The free end of a lock's cable carries this plug. Lengths are in mm along its axis from where it enters the body, positive outwards.

- The cable is a 1.5 steel rope in a 3.6 PVC jacket; both must be held, the rope against 300 N.
- The body's hole is 4.24 across.
- Inside, a fork with a slot 2.2 wide closes behind the head. It bears on the head through a round groove of 2.0 radius, and the slot's walls reach from 5 inside to 1 outside. Their edges slope back on the way out, so beside the locked plug's axis the walls end 3 inside.
- The head stops on a flat face, tilted 12° from square, that the axis meets 8.9 inside.
- When locked, the plug turns freely and swivels 10° each way along the slot.
- The whole plug threads a 5 mm eye.
- It is handled daily and gets wet. 200,000 a year.

Handling and rain call for bare stainless, so the pin is turned from cold-drawn 304 bar and then swaged on the cable.

A 4 mm ball fits the groove, turns and swivels. The neck is 2 mm to pass the 2.2 mm slot, with 0.4 mm fillets at both ends; 300 N gives it 95 MPa. The barrel starts 2.5 mm outside, which leaves room to swivel.

The barrel is 4.3 mm across and 12.8 mm long. The bare rope runs 6.4 mm into it and is squeezed to 1.3 mm over the deepest 3.4 mm. The jacket fills a 4 mm socket, crimped oval with two dents. At 4.7 x 4.2 mm the crimp passes a 5 mm eye.

The neck is weak sideways: across the slot it bends over the end of the walls, 3 mm inside. 25 N at the barrel's end, about 18 mm from there, makes about 580 MPa, at or past yield. The slot allows nothing much thicker. The swage is to be pull-tested.

The part in FreeCAD (millimetres):

```python
"""Locking pin. The dies swage the barrel round on the bare rope, and then crimp its mouth oval on the jacket, with a dent a side."""

from math import cos, pi, radians
import FreeCAD as App
import Part
from FreeCAD import Vector

BULKHEAD = 44.5
ENTRY, PIN_LEAN = (-6, 53.2), 12
BARREL_D, BARREL_FROM, BARREL_TO, BARREL_BEVEL = 4.3, 2.5, 15.3, 0.4
NECK_D, NECK_FILLET = 2, 0.4
CRIMP_L, CRIMP_W, CRIMP_T, DENT_L, DENT_W, DENT_DEPTH = 4.5, 4.7, 4.2, 6.6, 4, 0.25  # DENT_L and DENT_W are the punch's
BALL_D = 4
SOCKET_L, SOCKET_WALL = 4, 0.4  # the bore for the jacket
BALL_AT = (BULKHEAD + BALL_D / 2 - ENTRY[1]) / cos(radians(PIN_LEAN))  # the ball rests on the bulkhead
SOCKET_AT = BARREL_TO - SOCKET_L
ROPE_D, ROPE_SQUEEZED, ROPE_L = 1.5, 1.3, 6.4
ANCHOR_L = 3.4


def revolved(wire):
    return Part.Face(wire).revolve(Vector(0, 0, 0), Vector(0, 0, 1), 360)


def neck_fillet(start, end, centre):
    middle = ((start + end) * 0.5 - centre).normalize() * NECK_FILLET
    return Part.Arc(start, centre + middle, end).toShape()


def turned_pin():
    """Ball, neck and barrel, up to the crimp."""
    ball, neck, barrel = BALL_D / 2, NECK_D / 2, BARREL_D / 2
    # the throat's fillet touches the ball on the line between their centres
    fillet_x = neck + NECK_FILLET
    fillet_z = ((ball + NECK_FILLET) ** 2 - fillet_x ** 2) ** 0.5
    share = ball / (ball + NECK_FILLET)

    tip = Vector(0, 0, BALL_AT - ball)
    touch = Vector(fillet_x * share, 0, BALL_AT + fillet_z * share)
    neck_from = Vector(neck, 0, BALL_AT + fillet_z)
    neck_to = Vector(neck, 0, BARREL_FROM - NECK_FILLET)
    shoulder = Vector(fillet_x, 0, BARREL_FROM)
    outline = Part.makePolygon([
        shoulder,
        Vector(barrel - BARREL_BEVEL, 0, BARREL_FROM),
        Vector(barrel, 0, BARREL_FROM + BARREL_BEVEL),
        Vector(barrel, 0, BARREL_TO - CRIMP_L),
        Vector(0, 0, BARREL_TO - CRIMP_L),
        tip,
    ])
    return revolved(Part.Wire([
        Part.Arc(tip, Vector(ball, 0, BALL_AT), touch).toShape(),
        neck_fillet(touch, neck_from, Vector(fillet_x, 0, BALL_AT + fillet_z)),
        Part.makeLine(neck_from, neck_to),
        neck_fillet(neck_to, shoulder, Vector(fillet_x, 0, BARREL_FROM - NECK_FILLET)),
    ] + outline.Edges))


def make_rope_end():
    """An end of the bought cable's rope, from its cut face: it is squeezed by the swage, and runs on into the jacket."""
    rope, squeezed = ROPE_D / 2, ROPE_SQUEEZED / 2
    points = [(0, 0), (squeezed, 0), (squeezed, ANCHOR_L), (rope, ANCHOR_L + 0.2), (rope, ROPE_L), (0, ROPE_L), (0, 0)]
    return revolved(Part.makePolygon([Vector(x, 0, z) for x, z in points]))


def dent(grow=0):
    width, length = DENT_W / 2 + grow, DENT_L / 2 + grow
    top, bottom = Vector(0, 0, length), Vector(0, 0, -length)
    ellipse = Part.Ellipse(top, Vector(width, 0, 0), Vector(0, 0, 0))
    return revolved(Part.Wire([Part.ArcOfEllipse(ellipse, 0, pi).toShape(), Part.makeLine(bottom, top)]))


def oval(width, thickness, length, z):
    ellipse = Part.Ellipse(Vector(0, 0, z), width / 2, thickness / 2)
    return Part.Face(Part.Wire([ellipse.toShape()])).extrude(Vector(0, 0, length))


wall, dents = SOCKET_WALL, [Vector(0, side * (CRIMP_T / 2 + DENT_W / 2 - DENT_DEPTH), BARREL_TO - CRIMP_L / 2) for side in (-1, 1)]

crimp = oval(CRIMP_W, CRIMP_T, CRIMP_L, BARREL_TO - CRIMP_L)

# the jacket's socket, into which the dents bulge
socket = oval(CRIMP_W - 2 * wall, CRIMP_T - 2 * wall, SOCKET_L, SOCKET_AT)
for place in dents:
    socket = socket.cut(dent(wall).translated(place))

pin = turned_pin().fuse(crimp).cut(socket)
for place in dents:
    pin = pin.cut(dent().translated(place))
pin = pin.cut(make_rope_end().translated(Vector(0, 0, SOCKET_AT - ROPE_L)))

result = pin
Part.show(result)
```
